At the right end of a cross auger, feed leaves the trough and turns down into a spout. A hood encloses that turn, and this is its side; two per robot, 120 a year, and one design should serve both sides.

From the trough's end (x, outward) and the auger's axis (z, up):

- The trough's flat sides are 130 apart outside. Its lid is at z = 50 and its underside at z = -47.5.
- The spout's mouth is 150 high, centred at x = 55, z = -44, with the flow falling at 51°. Its tabs, 70 wide and 28 long, stand inside the hood.
- The auger's end runs in a crossbar 130 long at x = 28, z = 0, threaded M8 in both ends. It puts up to 100 N on the two sides together.
- The hood's top and floor are 2 mm sheet, 130 wide, welded between the two sides. The top lies under their upper edges; the floor stands upright at x = -4, from the trough's underside down to the spout's lower lip.

The hood must come off so the auger can be pulled out. Feed touches the inside.

With flat neighbours on both sides, a flat plate is enough, and the same plate serves either side as it is. I cut it from 2 mm stainless 304 by laser.

It laps 35 mm back over the trough, where two M5 screws, 18 mm in from the trough's end, hold the hood. With those out on both sides, the hood comes away with the crossbar and this end of the auger is free.

The outer edge is the spout's mouth line, from (113, 4) down to (-4, -91). Two more 5.5 mm holes, 15 mm upstream of that line and 44 mm apart, take the spout's tabs. The top edge rises to z = 67 at x = 50, which gives feed room to turn above the auger.

One 9 mm hole at (28, 0) takes the crossbar's M8 screw. Its share is 50 N, so plain sheet carries it.

CAD program (CadQuery, mm):

```python
"""Hood cheek, drawn in the robot's coordinates: the trough's end is at x = 580, the auger's axis at y = 930, z = -435."""

import math
import cadquery as cq

SHEET = 2
CLEAR = {3: 3.4, 4: 4.5, 5: 5.5, 6: 6.6, 8: 9, 10: 11, 12: 13, 16: 16.5}
MODULE_Y = 930
CROSS_Z = -435
CROSS_HALF = 65
SPOUT_FALL = 51
SPOUT_MOUTH = 150
RIGHT_MOUTH = (635, -479)
OUTLET_END, HOOD_START, HOOD_CROWN = (-620, -485), (545, -380), (630, -368)
TAIL_X = 608


def mouth(centre):
    """A spout's place: z along the flow, x toward its upper face."""
    fall = math.radians(SPOUT_FALL)
    return cq.Plane(
        origin=(centre[0], MODULE_Y, centre[1]),
        xDir=(math.sin(fall), 0, math.cos(fall)),
        normal=(math.cos(fall), 0, -math.sin(fall)),
    )


def mouth_point(place, x, z):
    point = place.toWorldCoords((x, 0, z))
    return point.x, point.z


def mouth_corner(place, upper):
    return mouth_point(place, upper * SPOUT_MOUTH / 2, -0.5)


HOOD_SCREWS = [(562, z) for z in (-398, -422)]
SPOUT = mouth(RIGHT_MOUTH)
SPOUT_SCREWS = [mouth_point(SPOUT, x, -15) for x in (-22, 22)]
TAIL_SCREW = (TAIL_X, CROSS_Z)

cheek = (
    cq.Workplane("XZ", origin=(0, MODULE_Y - CROSS_HALF, 0))
    .polyline([
        HOOD_START,
        HOOD_CROWN,
        mouth_corner(SPOUT, 1),
        mouth_corner(SPOUT, -1),
        (HOOD_START[0], OUTLET_END[1]),
    ])
    .close()
    .extrude(SHEET)
    .pushPoints(SPOUT_SCREWS + HOOD_SCREWS)
    .circle(CLEAR[5] / 2)
    .cutBlind(SHEET)
    .pushPoints([TAIL_SCREW])
    .circle(CLEAR[8] / 2)
    .cutBlind(SHEET)
)

result = cheek
```
